A pair of joined gears needs a fixed axle across a flat zinc gearbox. Heights are from the case's rear face, in mm.

- Case: through hole Ø2 H7, from 0 to 2.5. A motor seats flat over its rear end, so nothing may stand out there.
- Gears: bore Ø2 H7, from 2.5 to 7.7, up to 1,275 rpm, greased.
- Cover: bore Ø2 H7, from 7.9 to 10.8. It is lowered over the axle and lined up by other features, so the axle must not locate it, but may lean on it under load.
- Side loads in a stall: 21 N at 3.5 and 53 N at 6.25.
- The axle must not turn or creep out.
- 20,000 a year.

Three holes of the same Ø2 H7 ask for two different fits, so the pin has two diameters. Its foot is Ø2.02 and presses into the case; the rest is Ø1.96, which lets the gears run and the cover drop over with 0.04 of play. The foot ends at 2.35, just short of the gears.

The pin is 10.7 long: flush at the back for the motor, and 0.1 short of the end of the cover's bore. A 0.2 chamfer at each end helps both to enter.

If the cover gave no help, the foot would see 53 × 3.75 + 21 × 1 = 220 N·mm, or about 300 MPa. Hardened 100Cr6 bears that easily and resists wear under the gears. The pin is cut from bright wire, chamfered soft and hardened; then both diameters are ground in one plunge, which keeps them in line.

The part in build123d (millimetres):

```python
"""Gear pin. Its foot is pressed flush with the case's back, and the cover's bore bears its tip"""

from build123d import *

FLOOR = 1.5
FINE_LEAD_IN = 0.15  # on holes of 3 and less
EDGE_R = 0.2
PIN_D = 2  # H7 in case and cover
PIN_PRESS = 0.02  # on the foot
PIN_PLAY = 0.04  # off the shank: the gears run with it, and the pin doesn't locate the cover
PIN_TIP_L = 2.8  # in the cover's bore
FIRST_BOSS_H = 1
END_PLAY = 0.2  # the joined gears run between milled faces of case and cover and keep 0.1 to 0.3
FIRST_WHEEL_W = 2
SECOND_PINION_W = 3.2
FIRST_WHEEL_Z = FLOOR + FIRST_BOSS_H
TALL_BOSS_Z = FIRST_WHEEL_Z + FIRST_WHEEL_W + SECOND_PINION_W + END_PLAY
PIN_L = TALL_BOSS_Z + PIN_TIP_L
STAND = (Align.CENTER, Align.CENTER, Align.MIN)


def edges_at(part, z):
    return part.edges().filter_by(lambda e: all(abs((e @ t).Z - z) < 1e-4 for t in (0, 0.3, 0.6)))


with BuildPart() as pin:
    Cylinder((PIN_D + PIN_PRESS) / 2, FIRST_WHEEL_Z - FINE_LEAD_IN, align=STAND)
    Cylinder((PIN_D - PIN_PLAY) / 2, PIN_L, align=STAND)
    chamfer(edges_at(pin, 0) + edges_at(pin, PIN_L), EDGE_R)

result = pin.part
```
